Side brushes under a robot vacuum are driven from belts near its top, and this part links the two, 400,000 a year. From the top face of a fixed ABS tower, 9.4 mm across, the tower's bore runs down 30.5 mm and narrows from 6.5 to 5.86 mm; a brush hub below has a socket from 32.5 to 35.5 mm down, 5.7 mm across with a flat 2.14 from the axis, and a 2.2 mm thread-forming screw that enters 5 mm further up. Above the tower, a rubber belt 1.2 mm square runs at +4 mm from a 7 mm pulley seat turning at 357 rpm, and a fixed post on the tower's axis, 6 mm across with a 3.6 mm bore, ends at +6.5; the brush should turn at about 160 rpm against 4 mN m, and floor contact pushes it up and sideways.

Slowing 357 rpm to about 160 takes a ratio of 2.2. Measured at the belt's middle, a 17 mm seat gives 18.2/8.2 = 2.22, or 161 rpm.

I mould pulley and spindle as one piece in acetal, which runs dry in the ABS tower and leaves no joint to slip. The spindle tapers from 6.3 mm with the bore, so the clearance stays at 0.2 and the whole length resists side load.

A shoulder rests just above the tower. The top ends at +6.1, so the post stops any lift after 0.4.

A flat on the lower end drives the brush, and a pilot in the middle of that end takes the screw. A core from above hollows the spindle to walls of about 1.5, and the pulley has a thin web stiffened by crossed ribs. The belt groove takes two slides.

The model, in build123d:

```python
"""Brush spindle, upright on its axis. Heights count from the floor; the tower's top face is at z = 42.5."""

from functools import cache
from math import radians, tan
from build123d import *

ADD, CUT = Mode.ADD, Mode.SUBTRACT
ORIGIN = [(0, 0)]
THIN = 1.5
RIB = 1.2
DRAFT = 0.6
LEAD = 0.3
PLAY = 0.1
PILOT_S = 1.8
Z_BRUSH_HUB = (2.5, 10)
Z_TOWER = 42.5
BRUSH_SPINDLE_D = 6.3
BRUSH_FLAT = 2.1
Z_BRUSH_SEAT = 7
Z_BELT = 46.5
GROOVE_W = 1.4
LARGE_PULLEY = 17
FLANGE = 1.5
Z_PULLEY_TOP = Z_BELT + 2.1
Z_PULLEY_RIM = Z_BELT - 2
GROOVE_LIP = GROOVE_W / 2 + 0.4


def lean(height, draft=DRAFT):
    return abs(height) * tan(radians(draft))


def rect(w, h, at=(0, 0), r=0, turn=0):
    with BuildSketch() as sk:
        with Locations(at):
            RectangleRounded(w, h, r, rotation=turn) if r else Rectangle(w, h, rotation=turn)
    return sk.sketch


def outline(corners, plane=Plane.XY):
    """A polygon; a corner with a third number is rounded to that radius."""
    with BuildSketch() as sk:
        points = [c[:2] for c in corners]
        anticlockwise = sum(a[0] * b[1] - a[1] * b[0] for a, b in zip(points, points[1:] + points[:1])) > 0
        Polygon(*(points if anticlockwise else points[::-1]), align=None)
        for x, y, r in (c for c in corners if len(c) > 2):
            fillet(sk.vertices().sort_by_distance((x, y, 0))[0], r)
    return plane * sk.sketch


def pad(sketch, z0, z1, mode=ADD, draft=DRAFT):
    """The sketch, true at z0 and drawn in by the draft toward z1."""
    with BuildPart() as solid:
        extrude(sketch, abs(z1 - z0), dir=(0, 0, 1), taper=draft)
        if z1 < z0:
            mirror(about=Plane.XY, mode=Mode.REPLACE)
    add(Pos(0, 0, z0) * solid.part, mode=mode)


def turned(section, places=ORIGIN, mode=ADD):
    """A half section (r, z) revolved about an upright axis at each place."""
    with BuildPart() as solid:
        revolve(outline(section, Plane.XZ), Axis.Z)
    with Locations(*places):
        add(solid.part, mode=mode)


def bore(places, d, z0, z1, draft=DRAFT, lead=0):
    """Holes d across at their mouth z0, with a lead-in, narrowing toward z1."""
    mouth = [(d / 2 + lead, z0), (d / 2, z0 + (lead if z1 > z0 else -lead))] if lead else [(d / 2, z0)]
    turned([(0, z0), *mouth, (d / 2 - lean(z1 - z0, draft), z1), (0, z1)], places, CUT)


def grooved(d, flange):
    """A pulley's rim, from its lower flange to its top; the belt lies on diameter d."""
    r, half = d / 2, GROOVE_W / 2
    return [(r + flange, Z_PULLEY_RIM), (r + flange, Z_BELT - GROOVE_LIP), (r, Z_BELT - half), (r, Z_BELT + half), (r + flange, Z_BELT + GROOVE_LIP), (r + flange, Z_PULLEY_TOP)]


@cache
def make_brush_spindle():
    """Pulley and spindle in one."""
    r, rim, web = BRUSH_SPINDLE_D / 2, LARGE_PULLEY / 2 - RIB, Z_PULLEY_RIM + THIN
    with BuildPart() as spindle:
        turned([(0, Z_BRUSH_SEAT), (r - 0.6, Z_BRUSH_SEAT), (r - lean(Z_TOWER - Z_BRUSH_SEAT), Z_BRUSH_SEAT + LEAD), (r, Z_TOWER + PLAY), (r + 1, Z_TOWER + PLAY), (r + 1, Z_PULLEY_RIM),
                *grooved(LARGE_PULLEY, FLANGE), (rim, Z_PULLEY_TOP), (rim - 0.1, web), (r, web), (r - 0.1, Z_PULLEY_TOP), (0, Z_PULLEY_TOP)])
        for turn in (0, 90):
            pad(rect(2 * rim + 1, RIB, turn=turn), web, Z_PULLEY_TOP, draft=0)
        pad(rect(2, BRUSH_SPINDLE_D, (BRUSH_FLAT + 1, 0)), Z_BRUSH_SEAT, Z_BRUSH_HUB[1], CUT, 0)
        bore(ORIGIN, 3.4, Z_PULLEY_TOP, Z_BRUSH_SEAT + 8.5)
        bore(ORIGIN, PILOT_S, Z_BRUSH_SEAT, Z_BRUSH_SEAT + 7, lead=LEAD)
    return spindle.part


result = make_brush_spindle()
```
